We need a dragon's tail that rises and falls with the rear axle of a walking toy. The axle is 5.4 mm square, with its long edges rounded 0.7, and is free for 11 mm each side of the toy's middle, between two larger blocks. It rocks with the legs and has one face turned down along them.

The tail points rearward from the axle. Square to the legs, its line goes from 11° below level to 29° above. The floor is 23 mm under the axle's axis and the tail must never touch it. It may reach 130 mm behind the axis.

A child pushes it on by hand once the axle is in the legs, and should be able to take it off. It carries only its own weight, but it will be picked up by and dropped on. 100,000 a year.

The tail is long and carries almost nothing, so it can be a thin flat moulding, with its only wide part at the axle. ABS lets the clip spring and stands knocks.

The profile is 2.8 thick round its rim, with a 1.3 web inside, and the mould parts at its middle plane. It rises from the axle to a back with nine spines and ends 118.5 behind the axis, 39 above. That height keeps the belly off the floor at the low end of the swing: 118.5 × sin 11° is 23 down, and the tip is still about 16 above the axle.

The clip is 21.6 wide, which fills the 22 between the blocks, so the tail cannot yaw or slide. Its jaws are 1.5 thick in the middle and 1.2 at the ends, open downward, and are 0.06 tight in the middle. Lips hook 0.3 under the axle on each side. They are only 6 long, so a child can push the clip on and pull it off.

The model, in CadQuery:

```python
"""Tail. About the rear axle; the clip opens toward -y."""

import math
import cadquery as cq

WALL = 1.5
DRAFT = 1
RIB_DRAFT = 0.7
PLAY = 0.2  # between the clip and each block
RIM_W = 1.3
SQUARE = 5.4
BLOCK_Y = 11  # the tail's clip sits between two blocks of the rear axle
TAIL_CLIP_W, TAIL_T, TAIL_RIM_T = 2 * (BLOCK_Y - PLAY), 1.3, 2.8
TAIL_LIP, TAIL_LIP_W = 0.3, 6
TAIL_BACK = [(16, 41), (24.5, 41)]
TAIL_SPINES = [((30.5, 40), 8), ((40, 37.5), 7), ((49, 35), 6.5), ((58, 33.5), 5.5), ((68, 32.5), 6.5), ((79, 32), 5.5), ((90.5, 33.5), 3.5), ((97.5, 35), 4.5), ((105, 36), 2.5)]  # root and height
TAIL_TIP = (118.5, 39)
TAIL_BELLY = [(112, 33.5), (98, 27.5), (66, 21), (41, 17), (22, 10.5), (4, -1.5)]
PRESS = 0.06


def slope(angle):
    return math.tan(math.radians(angle))


half, back = SQUARE / 2, [(0, SQUARE / 2 + 1), (1, 8), *TAIL_BACK]
for (x, y), high in TAIL_SPINES:
    back += [(x - 2.6, y + 0.5), (x + 0.6, y + high), (x + 2.6, y + high - 0.3), (x + 2.4, y - 0.5)]
back += [(TAIL_TIP[0] - 8, TAIL_TIP[1] - 2.5), (TAIL_TIP[0] - 1, TAIL_TIP[1] + 1.5), TAIL_TIP]
tail = (
    cq.Workplane("XY")
    .polyline([TAIL_BELLY[-1], (half + 1, half + 1), *back])
    .spline(TAIL_BELLY, includeCurrent=True)
    .close()
    .extrude(TAIL_RIM_T / 2, both=True)
)

belly = [(x - 0.2, y + RIM_W) for x, y in TAIL_BELLY[:-1]] + [(6, 1.2)]
inner = [(5.5, 5.5), (2.6, 7.8), (TAIL_BACK[0][0] + 0.6, TAIL_BACK[0][1] - WALL), *[(x, y - WALL - 0.3) for (x, y), _ in TAIL_SPINES]]
for z in (TAIL_T / 2, -TAIL_RIM_T / 2):
    pocket = (
        cq.Workplane("XY", origin=(0, 0, z))
        .spline(belly)
        .polyline(inner, includeCurrent=True)
        .close()
        .extrude((TAIL_RIM_T - TAIL_T) / 2)
    )
    tail = tail.cut(pocket)

clip = (
    cq.Workplane("XY", origin=(0, -0.2, 0))
    .placeSketch(cq.Sketch().rect(SQUARE + 2 * WALL, SQUARE + 2 * WALL + 0.6).vertices().fillet(0.6))
    .extrude(TAIL_CLIP_W / 2, taper=DRAFT)
)
tail = tail.union(clip).union(clip.mirror("XY"))

gap = half + TAIL_CLIP_W / 2 * slope(RIB_DRAFT) - PRESS / 2  # at the ends; it grips in the middle
slot = [(gap, gap + 0.05), (gap, -half - 2.2)]
flare = [(gap - 0.3, -half + 0.2), (gap + 0.3, -half - 2.2)]
for jaw in (slot, flare):
    mouth = (
        cq.Workplane("XY", origin=(0, 0, -TAIL_CLIP_W / 2))
        .polyline([(-x, y) for x, y in jaw] + jaw[::-1])
        .close()
        .extrude(TAIL_CLIP_W / 2, taper=RIB_DRAFT)
    )
    tail = tail.cut(mouth).cut(mouth.mirror("XY"))

# a short lip in the middle of each jaw
lip = [(half + 0.3, 0.15 - half), (half - TAIL_LIP, 0.05 - half), (half - TAIL_LIP, -half - 0.2), (half + 0.3, -half - 1.9)]
for side in (-1, 1):
    tail = tail.union(
        cq.Workplane("XY", origin=(0, 0, -TAIL_LIP_W / 2))
        .polyline([(side * x, y) for x, y in lip])
        .close()
        .extrude(TAIL_LIP_W)
    )

result = tail
```
